- Surrounds a pressurised glue cartridge and ties its base to its cap.
- Datum: the tube's foot.
- Cartridge: plastic, 49 mm outside, standing from 3 to 218 mm. It is pressed at 6 bar over a 46.4 mm bore and swells.
- Base: M52 x 1.5 outside thread, reaching 10 mm up into the foot; its flange closes on the foot.
- Cap: M55 x 1.5 inside thread, engaged from 4 to 15 mm below the tube's top, on which it stops. The cartridge's rim must stay just below that top.
- A clamp of 55.1 mm bore grips it from 132 to 142 mm.
- Often opened by hand, with glue about.
- 300 a year.

The pressure pushes cap and base apart with 0.6 x π/4 x 46.4² = 1,015 N, and the tube carries this as pull. It is turned from 6061 and black anodised.

The outside is 55 mm over its whole length, so the cap's thread is cut straight into it and the clamp grips the same diameter. A bore of 50 mm gives the cartridge 0.5 mm all round to slide in; when it swells, the wall supports it. The thinnest place is at the foot's thread, 1.5 mm: 0.6 x 26 / 1.5 = 10 MPa of hoop stress, which is low for this alloy.

The length of 218.5 mm puts the top 0.5 mm above the cartridge's rim, so the cap stops on metal. The foot's thread runs 3 mm deeper than the base, the top one 3 mm further than the cap. A 1 mm chamfer leads the cap on.

CAD program (FreeCAD, mm):

```python
"""Holder tube."""

import FreeCAD as App
import Part
from FreeCAD import Vector

HOLDER_L = 218.5
HOLDER_D = 55
HOLDER_BORE = 50
BASE_THREAD = 52
BASE_L = 10


def turned(*profile):
    """Revolves (diameter, z) corners about z."""
    points = [Vector(d / 2, 0, z) for d, z in profile]
    face = Part.Face(Part.makePolygon(points + points[:1]))
    return face.revolve(Vector(0, 0, 0), Vector(0, 0, 1), 360)


# M52 x 1.5 inside at the foot, M55 x 1.5 outside at the top
tube = turned(
    (BASE_THREAD, 0),
    (HOLDER_D, 0),
    (HOLDER_D, HOLDER_L - 1),
    (HOLDER_D - 2, HOLDER_L),
    (HOLDER_BORE, HOLDER_L),
    (HOLDER_BORE, BASE_L + 3),
    (BASE_THREAD, BASE_L + 3),
)

result = tube
Part.show(result)
```
